Floor and roof of a small quadcopter are held apart at nose and tail by four posts.

- The gap between the plates is 25 mm.
- An M3 screw enters each end: 4.5 to 5.5 mm deep from below, 5 mm from above.
- The roof carries a 2 kg battery, shared by eight supports.
- On the two tail posts, soft mouldings are slid over before the roof goes on. Their bores are 6.05 mm where they meet the plates. One sits on the lowest 5 mm, and the other fills the rest up to the roof. Neither may rattle.
- All four posts should be the same, and as light as is practical.
- They are used outdoors, in dust and on damp grass.

The yearly need is 12,000.

Two kilograms over eight supports is only 2.5 N each, so the screws and the soft mouldings set the sizes. I turn the post from 6061 bar and anodise it against damp. Aluminium holds an M3 thread well enough, at a third of steel's weight.

The ends are 6 mm across for 2.5 mm of length, which fits the mouldings' 6.05 bores. Each moulding reaches one end of the post, so both are located. In between, the post tapers to a 5 mm waist, which saves weight and lets the upper moulding slide on easily.

A 2.5 mm hole runs right through. It is the M3 tapping size, so one drilling serves both threads. They are 7 mm deep, which leaves 1.5 mm beyond the longest screw. The thread reaches into the waist, where the wall is still 1 mm.

The post is the same from either end, so it can't be fitted upside down. The outer edges of both ends have 0.3 mm chamfers; the mouths of the threads are drawn square.

The model, in CadQuery:

```python
"""Long standoff."""

import cadquery as cq

DECK_GAP = 25
STANDOFF_D, STANDOFF_WAIST, STANDOFF_END, STANDOFF_TAPER, STANDOFF_THREAD = 6, 5, 2.5, 2, 7
TAP_DRILL_M3, EDGE = 2.5, 0.3


def standoff_side(length):
    """The waisted outside, from the lower end up."""
    r, waist = STANDOFF_D / 2, STANDOFF_WAIST / 2
    lower = [(r - EDGE, 0), (r, EDGE), (r, STANDOFF_END), (waist, STANDOFF_END + STANDOFF_TAPER)]
    return lower + [(x, length - z) for x, z in lower[::-1]]


length = DECK_GAP

result = (
    cq.Workplane("XZ")
    .polyline([(TAP_DRILL_M3 / 2, 0), *standoff_side(length), (TAP_DRILL_M3 / 2, length)])
    .close()
    .revolve(360, (0, 0, 0), (0, 1, 0))
    .faces("<Z")
    .workplane()
    .hole(3, STANDOFF_THREAD)
    .faces(">Z")
    .workplane()
    .hole(3, STANDOFF_THREAD)
)
```
